- Job: turns a mop pad on a window robot and passes the suction that holds the robot to the glass.
- Datum: glass at z = 0, disc axis as centre.
- Metal hub in its middle: 11.5 mm across from z = 7.4 to 14.5, with a flange from z = 9.5 to 12.5 that is 15 mm across and has six lobes, 3.6 mm wide, out to radius 9.6.
- A rubber lip in the robot's floor runs on the disc's upper face at z = 12.5, radius 55. The floor is at z = 16; a fixed bearing boss, 20 mm across, comes down to z = 14.8.
- The pad's ring lies against the disc at z = 4.8. It has a 116.3 mm pilot, catches that reach in to radius 57.5 at z = 11, and 64 evenly spaced dogs round radius 54 with 2.3 mm gaps.
- 2.1 N m, 20 rpm, 34 N toward the glass, 1.75 l/s of air.
- Wet; 100,000 a year.

A rubber lip slides on the disc all its life and catches snap over its rim, so it is acetal: slippery, tough and steady when wet. It is injection moulded round the hub. The hub's six lobes then pass the torque: 44 N each, about 11 MPa on their straight flanks.

The web is 1.8 mm thick with a smooth top for the lip. A skirt and eight spokes below stiffen it. The spokes are 2 mm thick and pointed, to drop between the ring's dogs.

Between the spokes are eight windows of 19 mm. Together they open 2,270 mm², so the air passes at under 1 m/s and costs almost no suction.

The rim is 116 mm across at a crest at z = 10.2 and falls away above it, where the catches hold. The centre boss, 23 mm across, stops at z = 14.3, clear of the fixed bearing boss.

CAD program (CadQuery, mm):

```python
"""Disc. Moulded round its hub. Air passes its windows."""

import cadquery as cq

WALL = 2
PAD_HIGH = 14
DISC_R, DISC_TOP, DISC_CREST, DISC_BOTTOM, SPOKES = 58, 12.5, 10.2, 4.8, 8
HUB_D = 11.5
HUB_BOTTOM = 7.4
DISC_BOSS = 23
HUB_FLANGE, HUB_FLANGE_Z, HUB_LOBES, LOBE_R, LOBE_WIDE = 15, (9.5, 12.5), 6, 9.6, 3.6
SPOKE_POINT = 1.4
CASE_WALL = 1.8
SQUARE_TO = 14.5


def blend(body, z, r):
    """Rounds those of the edges that lie at the height z."""
    return body.edges().filter(lambda e: abs(e.Center().z - z) < 0.01).fillet(r)


def turned(points):
    """Revolves an outline of (radius, height) about the upright axis."""
    return cq.Workplane("XZ").polyline(points).close().revolve(360, (0, 0, 0), (0, 1, 0))


def hub_flange():
    root, tip = HUB_FLANGE_Z
    plane = cq.Workplane("XY", origin=(0, 0, root))
    flange = plane.circle(HUB_FLANGE / 2).extrude(tip - root)
    lobe = (
        cq.Workplane("XY", origin=(0, 0, root))
        .box(LOBE_R, LOBE_WIDE, tip - root, centered=(False, True, False))
        .edges("|Z")
        .fillet(1)
    )
    for i in range(HUB_LOBES):
        flange = flange.union(lobe.rotate((0, 0, 0), (0, 0, 1), i * 360 / HUB_LOBES))
    return flange


web, skirt, boss = DISC_TOP - CASE_WALL, DISC_R - 2.4, DISC_BOSS / 2
disc = turned([
    (0, DISC_TOP),
    (DISC_R - 0.9, DISC_TOP),
    (DISC_R - 0.8, DISC_CREST + 0.7),
    (DISC_R, DISC_CREST),
    (DISC_R - 0.06, DISC_BOTTOM + 0.5),
    (DISC_R - 0.5, DISC_BOTTOM),
    (skirt, DISC_BOTTOM),
    (skirt - 0.15, web),
    (0, web),
])
disc = disc.union(turned([
    (0, HUB_BOTTOM + 0.2),
    (boss - 0.1, HUB_BOTTOM + 0.2),
    (boss, web),
    (boss, SQUARE_TO - 0.2),
    (0, SQUARE_TO - 0.2),
]))

# spokes, pointed to find their way between the ring's dogs
spoke = (
    cq.Workplane("YZ", origin=(boss - 1, 0, 0))
    .polyline([
        (WALL / 2, web),
        (-WALL / 2, web),
        (0.05 - WALL / 2, DISC_BOTTOM + SPOKE_POINT),
        (0, DISC_BOTTOM),
        (WALL / 2 - 0.05, DISC_BOTTOM + SPOKE_POINT),
    ])
    .close()
    .extrude(skirt + 1.6 - boss)
)
for i in range(SPOKES):
    disc = disc.union(spoke.rotate((0, 0, 0), (0, 0, 1), i * 360 / SPOKES))
disc = blend(disc, web, CASE_WALL / 2)

windows = (
    cq.Workplane("XY")
    .polarArray(32, 180 / SPOKES, 360, SPOKES)
    .circle(9.5)
    .extrude(PAD_HIGH)
)
bore = (
    cq.Workplane("XY", origin=(0, 0, HUB_BOTTOM))
    .circle(HUB_D / 2)
    .extrude(SQUARE_TO - HUB_BOTTOM)
)
disc = disc.cut(windows).cut(bore).cut(hub_flange())

result = disc
```
